We need the rear cover of the contact insert in a 125 V, 20 A cable connector. It closes the contact carrier, traps three contacts and parts their terminals. Stations in mm run forward from where the housing stops it; clock positions are seen from the mouth.

- Contacts: on a 17.5 circle at 12, 4 (earth) and 8 o'clock. Collars of 11, 12 and 11 float between 2.5 and 4.7. Terminals of 9 run back to −14.9, each with two radial screws, heads 6 wide, driven from outside.
- Carrier: rear face at 2.5. Hooks 4.2 wide at 2, 6 and 10 o'clock, outer radius 18.1, barbs to 18.7, catch at −0.25. From 4.7 to 9, at least 3 is free between its tubes.
- Housing: 39 recess with a key 3 wide at 12 o'clock, inward to radius 18.4. Six ribs 1.2 wide, from radius 18.3 outward, take the plug's 150 N push at station 0.

Creepage is 5 mm or more, and the cover must self-extinguish. 50,000 a year.

The cover must let three terminals through, hold their collars and pass 150 N to six small ribs. I mould it in PA6-GF30 V0, which is stiff and self-extinguishing. The ribs press on it with 150/(6 × 1.05 × 1.2) = 20 MPa.

The plate is 38.7 mm across and 2.5 mm thick. Its 9.3 mm holes pass the terminals but catch the collars, by 0.85 mm a side at the live poles and 1.35 mm at earth.

A barrier 17 mm long stands round each terminal and ends 2.1 mm beyond it. It opens outward in a 6.5 mm chute. The screwdriver enters there, and the 6 mm screw heads between its walls stop the contact from turning.

In front, three tongues 1.2 mm thick and 6 mm long stand between the collars and lengthen the creepage path. The hook windows are 2.2 mm deep radially, so a 1 mm hook has 1 mm to bend inward while its barb passes.

The model, in FreeCAD:

```python
"""Terminal cover."""

import FreeCAD as App
import Part
from FreeCAD import Vector
from math import atan2, cos, pi, radians, sin, sqrt, tan

WALL, DRAFT, PLAY = 2.5, 0.6, 0.25
SLOPE = tan(radians(DRAFT))
INSERT_R = 18.1
PITCH_R = 8.75
EARTH_AT, LINES_AT, GAPS_AT = -30, (90, 210), 30
POLES = (EARTH_AT, *LINES_AT)
GAPS = [GAPS_AT + i * 360 / len(POLES) for i in range(len(POLES))]
RECESS_R = 19.5
KEY_W, KEY_R = 3, 18.4  # sets the insert's clock position
TERMINAL_D = 9
FLANGE_R = RECESS_R - 0.15
HOOK_T = 1
BARB = 0.6
WINDOW_W = 4.5
BARRIER_T, BARRIER_L, BARRIER_R, CHUTE_W, TONGUE_T, TONGUE_L = 1.5, 17, 18, 6.5, 1.2, 6
TINY = 0.001  # radius at the sharp end of a conical corner
Z = Vector(0, 0, 1)


def line(a, b):
    return Part.LineSegment(a, b).toShape()


def arc(a, b, c):
    return Part.Arc(a, b, c).toShape()


def at_pole(shape, angle):
    return shape.translated(Vector(PITCH_R, 0, 0)).rotated(Vector(), Z, angle)


def key_notch(depth):
    width = KEY_W + PLAY
    return Part.makeBox(width, 3, depth, Vector(-width / 2, KEY_R - PLAY, 0))


def barrier_wire(grow, z):
    """Outside of a barrier, round the terminal's axis, with the chute along x."""
    r = hole_r + BARRIER_T + grow
    w = CHUTE_W / 2 + BARRIER_T + grow
    end = BARRIER_R - PITCH_R - lean + grow
    x = sqrt(r**2 - w**2)
    a, b, c, d = Vector(x, -w, z), Vector(end, -w, z), Vector(end, w, z), Vector(x, w, z)
    return Part.Wire([line(a, b), line(b, c), line(c, d), arc(d, Vector(-r, 0, z), a)])


def chute_wire(inset, z):
    """Inside of a barrier, inset from its wide end, with round corners between hole and chute."""
    r, w = hole_r + lean, CHUTE_W / 2 + lean
    x = sqrt(r**2 - w**2)
    angle = atan2(w, x)
    middle = (angle + 2.5 * pi) / 2
    end, side = BARRIER_R - inset, w - inset
    mx, my = x + inset * cos(middle), w + inset * sin(middle)
    hx, hy = (r - inset) * cos(angle), (r - inset) * sin(angle)
    a, b = Vector(x, -side, z), Vector(end, -side, z)
    c, d = Vector(end, side, z), Vector(x, side, z)
    e, f = Vector(hx, hy, z), Vector(hx, -hy, z)
    return Part.Wire([
        line(a, b),
        line(b, c),
        line(c, d),
        arc(d, Vector(mx, my, z), e),
        arc(e, Vector(inset - r, 0, z), f),
        arc(f, Vector(mx, -my, z), a),
    ])


def tongue_wire(inset, z):
    """Three tongues that meet on the axis, with round corners between them."""
    half = TONGUE_T / 2
    x = half / tan(radians(60))
    corner = half / sin(radians(60)) - inset
    end, side = INSERT_R - 3 - inset, half - inset
    edges = []
    for angle in GAPS:
        turn = App.Rotation(Z, angle)
        following = App.Rotation(Z, angle + 120)
        a = turn.multVec(Vector(x, -side, z))
        b = turn.multVec(Vector(end, -side, z))
        c = turn.multVec(Vector(end, side, z))
        d = turn.multVec(Vector(x, side, z))
        m = turn.multVec(Vector(corner * cos(radians(60)), corner * sin(radians(60)), z))
        e = following.multVec(Vector(x, -side, z))
        edges += [line(a, b), line(b, c), line(c, d), arc(d, m, e)]
    return Part.Wire(edges)


hole_r, lean = TERMINAL_D / 2 + 0.15, BARRIER_L * SLOPE

# a barrier round each terminal, with a chute that keys it by its screws' heads
barrier = Part.makeLoft([barrier_wire(lean, 0), barrier_wire(0, -BARRIER_L)], True)
chute = Part.makeLoft([chute_wire(TINY, -BARRIER_L), chute_wire(lean, 0)], True, True)
barrier = barrier.cut(chute)

plate = Part.makeCylinder(FLANGE_R, WALL)
hole = Part.makeCylinder(hole_r, WALL)
window_l = HOOK_T + 2 * BARB
window = Part.makeBox(window_l, WINDOW_W, WALL, Vector(INSERT_R + 0.05 - window_l, -WINDOW_W / 2, 0))
plate = plate.cut(
    [at_pole(hole, a) for a in POLES]
    + [window.rotated(Vector(), Z, a) for a in GAPS]
    + [key_notch(WALL)]
)

# tongues lengthen the creepage between the collars
tongues = Part.makeLoft(
    [tongue_wire(TINY, WALL), tongue_wire(TONGUE_L * SLOPE, WALL + TONGUE_L)], True, True
)

result = plate.multiFuse([at_pole(barrier, a) for a in POLES] + [tongues])
Part.show(result)
```
